Design the holder that turns a small camera up and down in a drone's nose.
- Datum: the camera's centre; x is the tilt axis, y the camera's top, z the way it looks.
- Camera: 19 mm wide and high, from z = -4 to 6.5, 8 g. It has an M2 thread in each side, on the x axis.
- Bearing cheeks: inner faces at x = ±11.45. Flanged bushes with a 2.2 mm bore, clamped by the camera's M2 screws, seat on the holder at x = ±11.15.
- Drive: a link pushes on a pin at y = 4.6, z = -6.0, which is 7.5 mm from the axis. Its bush seats at x = -12.7 and is held by a 1.7 mm forming screw. Force up to 20 N.
- The right cheek's eye has a 3 mm radius round the axis.
- The camera must not twist in the holder.
- Dry, 0 to 40 °C; 300 a year.

Two screws on one axis can't stop the camera from twisting, so the holder also needs a face under it. That makes a U: two sides and a floor, 1.6 mm thick and 19.1 mm wide inside. The sides put the bushes' seats at x = ±11.15, 0.3 mm clear of the cheeks.

The U is only 8 mm deep along the view, enough to support most of the camera's body and keep the moving mass down. Holes of 2.2 mm on the axis let the camera's own screws clamp camera, side and bush together.

The crank grows out of the right side as a 4.6 mm wide arm, and ends in a 4.4 mm boss that reaches x = -12.7. The boss passes the cheek's eye with 7.5 - 2.2 - 3 = 2.3 mm to spare. Its 1.3 mm pilot suits the forming screw, which ends behind the camera's back.

PA12, printed from powder, takes forming screws and gives U, crank and boss as one piece without a mould.

The part in FreeCAD (millimetres):

```python
"""Cradle. Holds the camera by its floor and side holes, and carries the crank; in the camera's frame"""

import math
import FreeCAD as App
import Part
from FreeCAD import Vector

M2_CLEAR = 2.2
TILT, TILT_RANGE = 25, 115  # it stands at the top of a range that ends straight down
CAMERA_BACK = 4
CRADLE_IN, CRADLE_WALL, CRANK_OUT = 9.55, 1.6, 12.7
CRANK_R = 7.5
LINK_RISE = 20
CRANK_ANGLE = LINK_RISE + 90 + TILT_RANGE / 2  # from straight ahead, upward
FORMING_PILOT = {1.7: 1.3, 2.2: 1.7}  # for thread-forming screws in printed nylon


def polar(radius, angle):
    return Vector(0, radius * math.cos(math.radians(angle)), radius * math.sin(math.radians(angle)))


arm_angle = 90 - CRANK_ANGLE + TILT
CRANK_AT = polar(CRANK_R, arm_angle)  # in the camera's frame

out = CRADLE_IN + CRADLE_WALL
X = Vector(1, 0, 0)

cradle = Part.makeBox(2 * out, out + 3.5, 2 * CAMERA_BACK, Vector(-out, -out, -CAMERA_BACK))
for radius, y in ((1, -out), (3, 3.5)):
    edges = [e for e in cradle.Edges
             if abs(e.CenterOfMass.y - y) < 0.01 and abs(e.BoundBox.XLength - 2 * out) < 0.01]
    cradle = cradle.makeFillet(radius, edges)

# The crank's arm starts inside the side wall and ends round
side, tip = polar(4.6 / 2, arm_angle + 90), polar(4.6 / 2, arm_angle)
arm = Part.Wire([
    Part.makePolygon([CRANK_AT - side, Vector(0, 0, 0) - side, side, CRANK_AT + side]),
    Part.Arc(CRANK_AT + side, CRANK_AT + tip, CRANK_AT - side).toShape(),
])
arm.translate(Vector(-CRADLE_IN, 0, 0))
arm = Part.Face(arm).extrude(Vector(-CRADLE_WALL, 0, 0))
boss = Part.makeCylinder(2.2, CRANK_OUT - CRADLE_IN, CRANK_AT + Vector(-CRANK_OUT, 0, 0), X)
cradle = cradle.multiFuse([arm, boss]).removeSplitter()

cradle = cradle.cut(Part.makeBox(2 * CRADLE_IN, 30, 30, Vector(-CRADLE_IN, -CRADLE_IN, -15)))
cradle = cradle.cut(Part.makeCylinder(M2_CLEAR / 2, 3 * out, Vector(-1.5 * out, 0, 0), X))
cradle = cradle.cut(Part.makeCylinder(FORMING_PILOT[1.7] / 2, 4, CRANK_AT + Vector(-CRANK_OUT, 0, 0), X))

result = cradle.removeSplitter()
Part.show(result)
```
